Design the motor shaft for a robot joint with a 100:1 strain wave gear. It is hollow: a 22 mm cable tube passes through and turns at a different speed.

Positions run from the wave generator's front face:
- wave generator, bore 28.97: 0 to 14.5
- lip seal for 30 mm: 15.5 to 19.5
- bearing 6806 (30 x 42 x 7): 20.5 to 27.5; it holds the shaft both ways
- magnet rotor, bore 32.55, glued: 31.5 to 52.5
- second 6806: 55 to 62; its outer ring floats
- brake disc, bore 28.97: 66 to 73
- encoder hub, bore 28.97: 73 to 79.7

Between first bearing and rotor the housing narrows to 37 mm. The first bearing and the gear's parts go on from the front, the others from the rear.

Peak torque is 4.3 N m, thrust 270 N either way, speed 2500 rpm. The encoder needs the seats to run true with one another. 200 a year.

At this torque, strength hardly matters. The thinnest section, 29 mm outside and 22.8 inside, sees 4330 / 2960 = 1.5 MPa. What counts is that seven parts run true on one thin tube. So I turn it from quenched and tempered 42CrMo4 bar, nitride it 0.3 mm deep and grind the seats in one holding. The bar alone has about 30 HRC; the seal's lip runs on it at 3.9 m/s and wants at least 45, which the nitrided skin gives.

The 22.8 mm bore clears the cable tube by 0.4 mm all round and leaves a 3.1 mm wall at the ends.

Diameters rise toward the middle: 29, 29.97, 30.01, 32.5, then down again to 30.01 and 29. No part has to pass a seat larger than its own. The 29 mm seats give 0.03 mm of press, the bearing seats 0.01.

The seal's track, from 15.5 to 19.7, is ground to 29.97. At 30.01, like the bearing seat behind it, the first bearing would be pressed over the track and could score it lengthwise, and grease would creep along the scores toward the brake. At 29.97 the bearing slides over it with 0.03 mm of play, and a 30 mm seal still fits.

The first bearing lies between a shoulder behind it and a spiral retaining ring ahead, in a groove 0.8 mm wide and 0.285 deep from the track. Together they take the thrust both ways. A 35 mm collar, 1.5 wide, stops the magnet rotor at its place. The shaft is 79.5 mm long.

The part in CadQuery (millimetres):

```python
"""Large rotor shaft."""

import cadquery as cq

BEARING_PRESS = 0.01
TRACK_SLIP = 0.03  # taken off the seal's track, so that the first bearing slides over it
ENCODER_RISE = 6
ENCODER_T = 2
READ_GAP = 0.4
HEAD_H = 0.6
WAVE_ROOM = 1.5
BEARING_LIP = 1
CAP_HUB = 1.5
SHAFT_GROOVE = 0.3
SHAFT_GROOVE_W = 0.8

gear_z, gear_w = 34, 18
stator_w = 26
journal_d, bearing_w = 30, 7
seal_w = 4
tube_d = 22
brake_w = 11

# The stations along a joint, from the turning seam (z = 0) inward.
gear_end = gear_z + gear_w
seal_z = gear_end - CAP_HUB
front_z = seal_z + seal_w + 1  # the fixed bearing
wall_end = front_z + bearing_w + BEARING_LIP
stator_end = wall_end + 1 + stator_w
motor_end = stator_end + 2.5
shield_end = motor_end + bearing_w
brake_end = shield_end + brake_w
track_z = brake_end + ENCODER_RISE - HEAD_H - READ_GAP - ENCODER_T  # the motor's ring
tail_z = track_z + 1  # the tube's bearing
rear_z = stator_end + 1 - WAVE_ROOM  # the floating bearing
hub_d = journal_d - 1


def make_rotor_shaft():
    """Seats, from the front: wave generator, seal, retaining ring and bearing, rotor, bearing, brake disc and encoder hub.
    z = 0 is the joint's turning seam; the wave generator's front face, where the brief's positions start, is at z = 35 on the large shaft."""
    bore, hub, journal = tube_d / 2 + 0.4, hub_d / 2, (journal_d + BEARING_PRESS) / 2
    rotor, stop = journal_d / 2 + 1.25, journal_d / 2 + 2.5
    front, tail, shoulder = gear_z + 1, tail_z - 0.5, front_z + bearing_w
    groove, groove_z = journal_d / 2 - SHAFT_GROOVE, front_z - SHAFT_GROOVE_W
    track = (journal_d - TRACK_SLIP) / 2  # the seal's
    return (
        cq.Workplane("XZ")
        .polyline([
            (bore, front), (hub - 0.3, front), (hub, front + 0.3),
            (hub, seal_z - 1), (track, seal_z),
            (track, groove_z), (groove, groove_z), (groove, front_z), (journal, front_z),
            (journal, shoulder), (rotor, shoulder),
            (rotor, wall_end + 1.5), (stop, wall_end + 1.5), (stop, wall_end + 3), (rotor, wall_end + 3),
            (rotor, rear_z - 0.3), (rotor - 0.3, rear_z), (journal, rear_z),
            (journal, shield_end + 0.8), (journal - 0.2, shield_end + 1), (hub, shield_end + 1),
            (hub, tail - 0.3), (hub - 0.3, tail), (bore, tail),
        ])
        .close()
        .revolve(360, (0, 0, 0), (0, 1, 0))
    )


result = make_rotor_shaft()
```
